This frame links a prosthetic shin to its foot. Datum: ankle pivot at mid-leg; x back, z up, y right.

- Foot: boss from y −14 to 8, on a 10 mm pin in two flanged bushes (12 outside, 7 long, flange 18 × 1).
- Angle sensor: 14 mm, from y 18 outward; its 1 mm lead runs up the right side to the front edge at z 24.
- Strut: 6 mm pin, x 19.5, z 91.5; set screw in its 4 mm groove at y −10. Eye 10 wide, 14.6 across. Its 37 mm body starts 9 mm below and slopes back 19°. Motor lead, 2.3 mm: right side, z 62.
- Top: z 100, M14 × 1 stub 15.5 long at x 3; 3 mm cross pin 10.5 down.
- Board, in front: M3 at (y, z) −12, 73 and 12, 49.
- Hood screws: y ±16, z 32.
- Shell: inside at y ±22; 4 mm snaps at x 4, z 16.

Toe-off: strut pulls 3.3 kN, pivot takes 4.5 kN. 300 a year.

Strut, pivot and shin meet within 100 mm, and their bores must stay parallel. One milled block of 7075-T6 does that with little weight.

Up to z 48 the column is 43 mm wide and 20.5 deep, from x −9.5 to 11. Higher up its back slants forward, to a depth of only 12.9 mm at z 75, which leaves the strut's leaning body room behind it. Below, two cheeks stand 24.1 mm apart: the 22 mm boss, two 1 mm flanges and 0.1 mm of play. The bushes' bores have a 1 mm chamfer there, clear of the bend under each flange. The right cheek is the thicker one, as it also houses the sensor.

Above z 83 the head narrows to 28 mm. A 10.4 mm gap takes the eye. Of the left ear's 8.8 mm, the pin's groove and a chamfer leave 4.4 to bear on: 1,650 / (4.4 × 6) = 63 MPa. Behind the ears the gap flares, to lead the eye in.

A groove in the right side, open outward, takes the motor's lead with its plug on.

The part in FreeCAD (millimetres):

```python
"""Ankle frame."""

import math
import FreeCAD as App
import Part
from FreeCAD import Vector

ANKLE_X = -3
LEAD_IN = 0.4


def turned(point, angle):
    """A point of the side view, turned so that the top goes toward the heel."""
    p = App.Rotation(Vector(0, 0, 1), -angle).multVec(Vector(point[0], point[1], 0))
    return p.x, p.y


STUB_D = 14
STUB_L = 15.5
CROSS_PIN_D = 3
CROSS_PIN_DEPTH = 10.5
INSIDE_R = 3.2  # inside corners left by the 6 mm cutter
ROOT_SLOPE = 20
PIVOT_H, EAR_AT, EAR_R = 19.5, (48, 11), 8
BOSS_Y = (-14, 8)
LOAD_X = -ANKLE_X
UPPER_PIN = (19.5, 91.5)
LOWER_PIN = turned((EAR_AT[0], EAR_AT[1] - PIVOT_H), -ROOT_SLOPE)
PIN_D = 6
PIVOT_D = 10
PIN_GROOVE_Y = -10
PIN_SCREW_D = 4
ANKLE_HALF, CHEEK_R, ANKLE_TOP, ANKLE_SHOULDER, ANKLE_HEAD_HALF, CHEEK_GAP_TOP = 21.5, 9.5, 100, 83, 14, 15
BUSH_WALL = 1
EYE_BUSH_L = 10
BUSH_BEND = 1
EYE_HALF = EYE_BUSH_L / 2
EYE_GAP_FRONT = 11.8
CHEEK_Y = (BOSS_Y[0] - BUSH_WALL - 0.05, BOSS_Y[1] + BUSH_WALL + 0.05)
EAR_Y = EYE_HALF + 0.2
ENCODER_D = 14
ENCODER_Y = 18
LEAD_GROOVE, LEAD_GROOVE_W = (-11, 28), 3
TRIM_SCREWS, TRIM_SCREW_SEAT, COLUMN_REAR, MOTOR_WAY = [(-16, 32), (16, 32)], 2 - CHEEK_R, 11, (18, 62)
EAR_MOUTH = 26.6  # behind this the gap for the eye flares
SHELL_PIP = (4, 16)
PIP_D = 4
PIP_HOLE = 2
ANKLE_BOARD_Z = 65
ANKLE_BOARD_HOLES = [(-12, 8), (12, -16)]
STRUT_LEAN = math.degrees(math.atan2(LOWER_PIN[0] - UPPER_PIN[0], UPPER_PIN[1] - LOWER_PIN[1]))


def side(y):
    """The plane of the side view at y: a sketch's x is x, and its y is z."""
    return App.Placement(Vector(0, y, 0), App.Rotation(Vector(1, 0, 0), 90))


def front(x):
    """The plane of the front view at x: a sketch's x is y, and its y is z."""
    return App.Placement(Vector(x, 0, 0), App.Rotation(Vector(1, 1, 1), 120))


def outline(plane, points):
    """A polygon; a third number rounds that corner."""
    corners = [Vector(p[0], p[1], 0) for p in points]
    ends, arcs = [], []
    for i, corner in enumerate(corners):
        if len(points[i]) < 3:
            ends.append((corner, corner))
            arcs.append(None)
            continue
        radius = points[i][2]
        back = (corners[i - 1] - corner).normalize()
        ahead = (corners[(i + 1) % len(corners)] - corner).normalize()
        half = back.getAngle(ahead) / 2
        reach = radius / math.tan(half)
        start, end = corner + back * reach, corner + ahead * reach
        middle = corner + (back + ahead).normalize() * (radius / math.sin(half) - radius)
        ends.append((start, end))
        arcs.append(Part.Arc(start, middle, end).toShape())
    edges = []
    for i, arc in enumerate(arcs):
        if arc:
            edges.append(arc)
        edges.append(Part.LineSegment(ends[i][1], ends[(i + 1) % len(ends)][0]).toShape())
    face = Part.Face(Part.Wire(edges))
    face.Placement = plane
    return face


def box(plane, x0, x1, y0, y1, radius):
    return outline(plane, [(x0, y0, radius), (x1, y0, radius), (x1, y1, radius), (x0, y1, radius)])


def mouth(at, way, d, size=LEAD_IN):
    """The chamfer at the mouth of a hole that opens that way."""
    return Part.makeCone(d / 2 + size, d / 2, size, at, way * -1)


def across(d, x, z):
    """A hole through the whole width."""
    return Part.makeCylinder(d / 2, 2 * ANKLE_HALF, Vector(x, -ANKLE_HALF, z), Vector(0, 1, 0))


BOARD_SCREW_DEPTH = 8


def ankle_frame_outline():
    under = [(UPPER_PIN[0] + dx, UPPER_PIN[1] + dz) for dx, dz in (turned((x, -EAR_R), -STRUT_LEAN) for x in (EAR_R, -20.5))]
    return outline(side(-ANKLE_HALF), [
        (-CHEEK_R, ANKLE_TOP, 1), (-CHEEK_R, -CHEEK_R, CHEEK_R), (CHEEK_R, -CHEEK_R, CHEEK_R - 0.5), (CHEEK_R, 12, 30), (COLUMN_REAR, 22, 30), (COLUMN_REAR, 48, 40),
        (*under[1], INSIDE_R), (*under[0], EAR_R - 1), (UPPER_PIN[0] + 5.5, ANKLE_TOP, EAR_R - 1)])


def ankle_frame_front():
    """Seen from the front: the gap between the cheeks, and the two shoulders beside the head."""
    head = [(ANKLE_HALF, -CHEEK_R), (ANKLE_HALF, 50), (ANKLE_HALF - 1.5, ANKLE_SHOULDER), (ANKLE_HEAD_HALF, ANKLE_SHOULDER, 5.5), (ANKLE_HEAD_HALF, ANKLE_TOP)]
    gap = [(CHEEK_Y[0], -CHEEK_R), (CHEEK_Y[0], CHEEK_GAP_TOP, 5.5), (CHEEK_Y[1], CHEEK_GAP_TOP, 5.5), (CHEEK_Y[1], -CHEEK_R)]
    return outline(front(-40), [*head, *[(-y, *rest) for y, *rest in head[::-1]], *gap])


def ear_gap(x, grow=0):
    return box(front(x), -EAR_Y - grow, EAR_Y + grow, ANKLE_SHOULDER - 12 - grow, ANKLE_TOP + 8 + grow, 4.5 + grow)


def lead_groove():
    a = Vector(0, ANKLE_HALF, 0)
    b = Vector(LEAD_GROOVE[0], ANKLE_HALF, LEAD_GROOVE[1])
    along = (b - a).normalize() * ((LEAD_GROOVE_W + 0.2) / 2)
    beside = along.cross(Vector(0, 1, 0))
    return Part.Face(Part.Wire([
        Part.LineSegment(a + beside, b + beside).toShape(),
        Part.Arc(b + beside, b + along, b - beside).toShape(),
        Part.LineSegment(b - beside, a - beside).toShape(),
        Part.Arc(a - beside, a - along, a + beside).toShape(),
    ]))


def motor_lead_groove():
    """Open to the side, so that the strut goes in and comes out with its plug on."""
    return box(side(MOTOR_WAY[0]), -CHEEK_R - 3, COLUMN_REAR + 5, MOTOR_WAY[1] - LEAD_GROOVE_W / 2 - 0.1, MOTOR_WAY[1] + LEAD_GROOVE_W / 2 + 0.1, LEAD_GROOVE_W / 2 + 0.05)


ANKLE_BOARD_SCREWS = [(y, ANKLE_BOARD_Z + z) for y, z in ANKLE_BOARD_HOLES]

frame = ankle_frame_outline().extrude(Vector(0, 2 * ANKLE_HALF, 0))
frame = frame.common(ankle_frame_front().extrude(Vector(80, 0, 0)))

cutters = [
    ear_gap(EYE_GAP_FRONT).extrude(Vector(20, 0, 0)),
    Part.makeCylinder(STUB_D / 2, STUB_L + 3, Vector(LOAD_X, 0, ANKLE_TOP), Vector(0, 0, -1)),
    across(PIVOT_D + 2 * BUSH_WALL, 0, 0),
    across(PIN_D, *UPPER_PIN),
    Part.makeCylinder((ENCODER_D + 0.1) / 2, 10, Vector(0, ENCODER_Y, 0), Vector(0, 1, 0)),
    lead_groove().extrude(Vector(0, -(LEAD_GROOVE_W - 0.5), 0)),
    across(CROSS_PIN_D, LOAD_X, ANKLE_TOP - CROSS_PIN_DEPTH),
    Part.makeCylinder(PIN_SCREW_D / 2, 15, Vector(UPPER_PIN[0], PIN_GROOVE_Y, UPPER_PIN[1]), Vector(1, 0, 0)),
]
for hand in (-1, 1):
    outward = Vector(0, hand, 0)
    inward = Vector(0, -hand, 0)
    cutters.append(Part.makeCylinder(PIP_D / 2, PIP_HOLE, Vector(SHELL_PIP[0], hand * ANKLE_HALF, SHELL_PIP[1]), inward))
    cutters.append(mouth(Vector(UPPER_PIN[0], hand * ANKLE_HEAD_HALF, UPPER_PIN[1]), outward, PIN_D))
    cutters.append(mouth(Vector(0, CHEEK_Y[hand > 0], 0), inward, PIVOT_D + 2 * BUSH_WALL, BUSH_BEND))
cutters.append(mouth(Vector(0, -ANKLE_HALF, 0), Vector(0, -1, 0), PIVOT_D + 2 * BUSH_WALL))
for y, z in ANKLE_BOARD_SCREWS:
    cutters.append(Part.makeCylinder(3 / 2, BOARD_SCREW_DEPTH, Vector(-CHEEK_R, y, z), Vector(1, 0, 0)))
for y, z in TRIM_SCREWS:
    cutters.append(Part.makeCylinder(3.2 / 2, 40, Vector(-20, y, z), Vector(1, 0, 0)))
    cutters.append(Part.makeCylinder(6 / 2, 5, Vector(TRIM_SCREW_SEAT, y, z), Vector(-1, 0, 0)))
cutters.append(motor_lead_groove().extrude(Vector(0, 5, 0)))
cutters.append(Part.makeLoft([ear_gap(EAR_MOUTH).OuterWire, ear_gap(EAR_MOUTH + 2, 2).OuterWire], True, True))

for cutter in cutters:
    frame = frame.cut(cutter)

result = frame.removeSplitter()
Part.show(result)
```
